A steered wheel of a delivery robot turns about this pin, whose foot sits in a 56 mm recess, 2 mm deep, in the steering arm and is held by four M6 screws from below on a 42 mm circle and a 5 mm dowel midway between two. Heights from the recess floor are: seal lip, 32 mm diameter, 11.5 to 18.5; two 25 mm bore bearings, 21 to 33 and 45 to 57, with a spacer between; a gear of 25 mm bore with a 6 mm key, 57 to 79; an M25 × 1.5 lock nut, 79 to 86; an encoder of 20 mm bore, 97.5 to 119. The wheel's 8 mm cable arrives level, 4.5 mm below the recess floor, and must go up through the middle with its 15 mm plug, while knocks reach 430 N sideways at the floor, 237 mm down, and steering 25 N·m; 400 a year.

Everything sits on one axis, so this is a turned part: seats, thread and bore are cut in one chucking and run true to each other.

The plug sets the bore at 16 mm. The foot's mouth flares to 32 mm, so that the cable turns upward without lying on an edge.

The bending peaks at the lower bearing, 264 mm above the floor: 430 × 0.264 = 113.5 N·m. A 25 mm tube with a 16 mm bore has 1,277 mm³, so it sees 89 MPa, little for C45.

Diameters step down from the foot: a 56 mm flange 10 thick, a 32 mm land for the seal, 25 mm for bearings and gear, 20 mm for the encoder. Each piece slides on from above, and the nut clamps the stack against the land's shoulder. The keyseat is 2.5 mm deep, which leaves 2 mm over the bore. A 3 mm relief lets the thread run out below the nut. Zinc protects the pin, with the fits masked.

The part in OpenSCAD (millimetres):

```openscad
// Kingpin.

$fn = 96;
eps = 0.01;

LEAD_IN = 0.5;

function polar(r, degrees) = [r * cos(degrees), r * sin(degrees)];

GUIDE_Z = 148;
GUIDE_H = 77;
ARM_Z = GUIDE_Z + GUIDE_H;
ARM_T = 14;
ARM_RECESS = 2;
KINGPIN_Z = ARM_Z + ARM_T - ARM_RECESS;
KINGPIN_D = 25;
KINGPIN_BORE = 16;  // the bore passes the plug of the hub motor's cable
KINGPIN_L = 119;
KINGPIN_MOUTH = 32;
FLANGE_D = 56;
FLANGE_T = 10;
LAND_D = 32;
STUB_D = 20;
FLANGE_SCREWS = [for (k = [0:3]) polar(21, 45 + 90 * k)];
FLANGE_DOWEL = [-21, 0];
DOWEL_D = 5;
BEARING_W = 12;
RING_SPACER = 12;
BEARING_Z = KINGPIN_Z + 21;
UPPER_BEARING_Z = BEARING_Z + BEARING_W + RING_SPACER;
GEAR_Z = UPPER_BEARING_Z + BEARING_W;
GEAR_HUB_H = 10;
GEAR_FACE = 12;
KEY_W = 6;
KEY_H = 4;
KEY_L = 14;
KEYSEAT = 2.5;
KEY_Z = GEAR_Z + 3.5 + KEY_L / 2;
NUT_Z = GEAR_Z + GEAR_HUB_H + GEAR_FACE;
NUT_H = 7;
RELIEF_D = 22.7;
RELIEF_W = 3;

module drill(spots, d, depth) {
    for (spot = spots)
        translate([spot[0], spot[1], -eps])
            cylinder(h = depth + 2 * eps, d = d);
}

// A 90 degree cone from the mouth down to the hole.
module sink(d, mouth) {
    translate([0, 0, -eps])
        cylinder(h = (mouth - d) / 2 + eps, r1 = mouth / 2 + eps, r2 = d / 2);
}

module ring(outer, inner, height) {
    difference() {
        cylinder(h = height, d = outer);
        translate([0, 0, -eps])
            cylinder(h = height + 2 * eps, d = inner);
    }
}

// From the encoder stub down to the flange.
function kingpin_profile() =
    let (seat = BEARING_Z - KINGPIN_Z, nut = NUT_Z - KINGPIN_Z, c = LEAD_IN,
         stub = STUB_D / 2, shank = KINGPIN_D / 2, land = LAND_D / 2, flange = FLANGE_D / 2 - 0.02)
    [
        [stub - c, KINGPIN_L], [stub, KINGPIN_L - c], [stub, nut + NUT_H + 2],
        [shank - 1, nut + NUT_H + 2], [shank, nut + NUT_H + 1], [shank, seat],
        [land - c, seat], [land, seat - 1], [land, FLANGE_T],
        [flange - c, FLANGE_T], [flange, FLANGE_T - c], [flange, c], [flange - c, 0]
    ];

module keyseat() {
    translate([KINGPIN_D / 2 - KEYSEAT, 0, KEY_Z - KINGPIN_Z])
        rotate([90, 0, 90])
            linear_extrude(KEY_H)
                hull()
                    for (side = [-1, 1])
                        translate([0, side * (KEY_L - KEY_W) / 2])
                            circle(d = KEY_W);
}

RELIEF_Z = NUT_Z - KINGPIN_Z - RELIEF_W - 0.5;

difference() {
    rotate_extrude()
        polygon(concat([[0, KINGPIN_L]], kingpin_profile(), [[0, 0]]));

    drill([[0, 0]], KINGPIN_BORE, KINGPIN_L);
    translate([0, 0, KINGPIN_L])
        mirror([0, 0, 1])
            sink(KINGPIN_BORE, KINGPIN_BORE + 2 * LEAD_IN);
    sink(KINGPIN_BORE, KINGPIN_MOUTH);

    translate([0, 0, RELIEF_Z])
        ring(LAND_D, RELIEF_D, RELIEF_W);
    keyseat();

    drill(FLANGE_SCREWS, 6, FLANGE_T);
    drill([FLANGE_DOWEL], DOWEL_D, FLANGE_T);
}
```
